In the direct-drive motor of an underwater vehicle, of which 60 are built a year, a hub joins the magnet rotor to a stainless propeller shaft and runs in two ball bearings, 15 × 28 × 7 mm. Taking the aft face of the aft bearing as zero, the forward bearing starts at 52 mm, the rotor has a 20 mm bore and lies from 15 to 43 mm, and the shaft's 8 mm end enters from aft up to a shoulder at −11 mm, reaching 36 mm. Peak torque is 1.5 N m at up to 2,500 rpm, and the sea at 305 m pushes the shaft forward with 240 N besides the propeller's thrust.

All seats must run true to one another, so the hub is a single turned piece, 70 mm long, in 316 so that it expands with the shaft.

The bearing seats are 15.01 mm for a light press. An 18 mm step inside each gives the inner ring a shoulder, and the forward one passes the shaft's thrust to its bearing. The rotor slides on from the front over the smaller diameters, against a 23 mm collar. Bonded over 20 mm diameter × 28 mm, the joint sees only 0.09 MPa of shear at 1.5 N m.

An 8 mm bore takes the shaft. The hub extends aft of the bearing to make room for a 3 mm cross pin. At peak torque each of its two shear planes carries 1.5 / 0.008 = 188 N, or 27 MPa. Driving out this pin releases the shaft.

CAD program (CadQuery, mm):

```python
"""Rotor hub. X runs forward along its axis; x = 0 lies 1 mm forward of the aft bearing's aft face."""

import cadquery as cq

X_TAIL = 195
LEAD = 0.5  # lead-in chamfer of bores and pilots
SPIGOT_L = 26
SHAFT_END_D = 8
HUB_PIN_X = 297.5
BEARING_FIT = 0.01
SERVO_PLATE_T = 3
POST_L = 81
X_SERVO_PLATE = X_TAIL + SPIGOT_L
X_MOTOR = X_SERVO_PLATE + SERVO_PLATE_T + POST_L
MOTOR_BEARING = (15, 28, 7)
MOTOR_BEARING_X = (-1, 51)
STATOR_X = 15
STATOR_L = 26
ROTOR_BORE = 20
HUB_AFT = -12
HUB_STEP_R = 9
HUB_COLLAR_R = 11.5

ROTOR_X, ROTOR_L = STATOR_X - 1, STATOR_L + 2

seat_r, rotor_r, width = (MOTOR_BEARING[0] + BEARING_FIT) / 2, ROTOR_BORE / 2 - 0.02, MOTOR_BEARING[2]
aft, front = MOTOR_BEARING_X[0] + width, MOTOR_BEARING_X[1]
bore_r = SHAFT_END_D / 2
rotor_end, hub_end = ROTOR_X + ROTOR_L + 1, front + width

# Half section, from (x, r) corners
hub = (
    cq.Workplane("XY")
    .polyline([
        (HUB_AFT + 0.3, bore_r), (HUB_AFT, bore_r + 0.3),
        (HUB_AFT, seat_r - LEAD), (HUB_AFT + LEAD, seat_r),
        (aft, seat_r), (aft, HUB_STEP_R),
        (ROTOR_X - 4, HUB_STEP_R), (ROTOR_X - 4, HUB_COLLAR_R),
        (ROTOR_X, HUB_COLLAR_R), (ROTOR_X, rotor_r),
        (rotor_end - LEAD, rotor_r), (rotor_end, rotor_r - LEAD),
        (rotor_end, HUB_STEP_R), (front, HUB_STEP_R),
        (front, seat_r), (hub_end - LEAD, seat_r),
        (hub_end, seat_r - LEAD), (hub_end, bore_r + LEAD),
        (hub_end - LEAD, bore_r),
    ])
    .close()
    .revolve(360, (0, 0, 0), (1, 0, 0))
)

# Reamed pin hole, drilled from the top to a depth of the bearing's nominal bore
pin_d = 3
pin_hole = (
    cq.Workplane("XY", origin=(HUB_PIN_X - X_MOTOR, 0, -MOTOR_BEARING[0] / 2))
    .circle(pin_d / 2)
    .extrude(MOTOR_BEARING[0] + pin_d / 2)
)

result = hub.cut(pin_hole)
```
